A robot's column stands on two 40 mm square cross bars, and this part joins the two. Measure x from the column's middle and y rearward from the axis of the load. The bars run along x at y = 110 and 252, and each has four M6 threads under its top face, at x = ±42 and ±60. On top stand a 45 mm square steel tube, centred at y = 255, and two upright 3 mm steel sheets with outer faces at x = ±25.5, from y = 104 to 281. All three need a lasting joint to this part. The load is 400 N down at y = 0, with a tipping moment of up to 230 N m forward or 165 N m sideways. It is used indoors, and 100 are needed a year.

The load hangs ahead of both bars, so the rear screws are pulled. About the front bar the moment is 230 + 400 × 0.11 = 274 N m. Over 142 mm between the bars that is 1.9 kN, or about 480 N for each of four M6 screws.

A flat plate of S235 does this: it welds to the tube and the sheets, and a laser cuts outline and holes in one go. It measures 140 × 194 mm, which covers both bars and leaves 10 mm from the outer screws to the side edges. The eight holes are 6.6 mm.

Between sheet and screws the plate bends. Two screws on one side give 480 × (16.5 + 34.5) = 24.5 N m. If only a 60 mm wide strip carries that, 8 mm of thickness keeps it at 38 MPa. The corners are rounded to 6 mm, and the plate is powder coated after welding.

The model, in build123d:

```python
"""Foot plate."""

from functools import cache
from build123d import *

CLEAR = {2: 2.4, 2.2: 2.6, 2.5: 2.9, 2.9: 3.4, 3: 3.4, 4: 4.5, 5: 5.5, 6: 6.6, 8: 9}
BAR_Y = (110, 252)
FOOT_W, FOOT_Y, FOOT_T, FOOT_BOLT_X = 140, (90, 284), 8, (-60, -42, 42, 60)
CUT = Mode.SUBTRACT
ORIGIN = [(0, 0)]


def level(on, w):
    """The sketch plane at w along "x" (it shows y, z), "y" (x, z), "z" (x, y) or a frame's z, and the way in which w grows."""
    if on == "y":
        return Plane.XZ.offset(-w), Vector(0, 1, 0)
    plane = Plane(on) if isinstance(on, Location) else {"x": Plane.YZ, "z": Plane.XY}[on]
    return plane.offset(w), plane.z_dir


def outline(points):
    """A face through (u, v) or (u, v, corner radius)."""
    face = Face(Wire.make_polygon([(p[0], p[1], 0) for p in points]))
    for u, v, r in (p for p in points if len(p) > 2 and p[2]):
        face = face.fillet_2d(r, [face.vertices().sort_by_distance((u, v, 0))[0]])
    return face


def rounded_box(u0, u1, v0, v1, r=0):
    return outline([(u0, v0, r), (u1, v0, r), (u1, v1, r), (u0, v1, r)])


def slab(face, a, b, on="z", mode=Mode.ADD):
    plane, way = level(on, a)
    extrude(plane * face, amount=b - a, dir=way, mode=mode)


def rod(d, a, b, spots=ORIGIN, on="z", mode=Mode.ADD):
    with Locations(*[level(on, (a + b) / 2)[0].location * Pos(*spot) for spot in spots]):
        Cylinder(d / 2, abs(b - a), mode=mode)


def hole(d, a, b, spots=ORIGIN, on="z"):
    rod(d, a, b, spots, on, CUT)


FOOT_SPOTS = [(x, y) for x in FOOT_BOLT_X for y in BAR_Y]


@cache
def make_foot_plate():
    with BuildPart() as plate:
        slab(rounded_box(-FOOT_W / 2, FOOT_W / 2, *FOOT_Y, 6), 0, FOOT_T)
        hole(CLEAR[6], 0, FOOT_T, FOOT_SPOTS)
    return plate.part


result = make_foot_plate()
```
